Design the part that keeps two ball bearings from rising out of their housing in a robot's turning neck.

- The housing is a printed tower 49 mm across with a 37 mm bearing seat. The upper bearing's outer ring ends 0.6 mm below the tower's top.
- The tower has three M3 threaded inserts on a 47 mm circle, at 90, 210 and 330 degrees, in 8 mm bosses.
- Only the outer ring may be touched. The inner ring, 29 mm across, turns together with a shaft shoulder of 28.5 mm.
- A turntable sweeps past 4.4 mm above the tower's top, so screw heads must stay below that too.
- Load: someone may lift the 1.5 kg robot by its head, which pulls up with 15 N.
- Quantity: three a year, used indoors.

15 N over three screws is 5 N each, so a printed PETG ring is strong enough. Height decides the rest. A 2 mm plate with M3 button heads of 1.65 mm stands 3.65 high and passes the turntable with 0.75 mm to spare.

The plate matches the 49 mm tower, and three 8 mm ears cover the bosses. A spigot underneath, 0.6 mm high, reaches down to the outer ring. It is 36.6 mm across, so that it drops into the seat without force, and a small chamfer leads it in.

The bore is 32.6 mm. This leaves the spigot an end face 1.8 mm wide to hold the outer ring, and almost 2 mm of air to the turning inner ring. The part is printed with the spigot upward, so that the broad face lies on the bed and nothing needs support.

CAD program (build123d, mm):

```python
"""Bearing retainer."""

import math
from build123d import *

PLAY, LEAD = 0.2, 0.4  # printed fits, a side; lead-in chamfers
CLEAR = {2: 2.4, 2.5: 2.9, 3: 3.4}
BOSS_D = 8
YAW_BEARING = (25, 37, 7)
LEDGE_D, TOWER_D, RETAINER_PCD, RETAINER_T, RETAINER_SPIGOT = 33.6, 49, 47, 2, 0.6
CUT = Mode.SUBTRACT
ON_FLOOR = (Align.CENTER, Align.CENTER, Align.MIN)


def ring(diameter, angles):
    return [(diameter / 2 * math.cos(math.radians(a)), diameter / 2 * math.sin(math.radians(a))) for a in angles]


RETAINER_SCREWS = ring(RETAINER_PCD, (90, 210, 330))


def across(axis, spot, at, way):
    """The plane at that spot which faces up (+1) or down (-1) the axis."""
    k = "xyz".index(axis)
    return Plane((*spot[:k], at, *spot[k:]), x_dir=(0, 1, 0) if k == 0 else (1, 0, 0), z_dir=[math.copysign(1, way) * (i == k) for i in range(3)])


def boss(axis, spots, d, root, tip, lead=0.0):
    """Round bosses from root to tip, with a chamfer on the tip."""
    with Locations(*[across(axis, s, root, tip - root) for s in spots]):
        Cylinder(d / 2, abs(tip - root) - lead, align=ON_FLOOR)
        if lead:
            with Locations((0, 0, abs(tip - root) - lead)):
                Cone(d / 2, d / 2 - lead, lead, align=ON_FLOOR)


def hole(axis, spots, d, mouth, floor, lead=0.0):
    """Holes from mouth to floor, with a chamfer at the mouth."""
    with Locations(*[across(axis, s, mouth, floor - mouth) for s in spots]):
        Cylinder(d / 2, abs(floor - mouth), align=ON_FLOOR, mode=CUT)
        if lead:
            Cone(d / 2 + lead, d / 2, lead, align=ON_FLOOR, mode=CUT)


with BuildPart() as part:
    with BuildSketch():
        Circle(TOWER_D / 2)
        with Locations(*RETAINER_SCREWS):
            Circle(BOSS_D / 2)
    extrude(amount=RETAINER_T)
    boss("z", [(0, 0)], YAW_BEARING[1] - 2 * PLAY, 0, -RETAINER_SPIGOT, LEAD / 2)
    hole("z", [(0, 0)], LEDGE_D - 1, RETAINER_T, -RETAINER_SPIGOT)
    hole("z", RETAINER_SCREWS, CLEAR[3], 0, RETAINER_T)

result = part.part
```
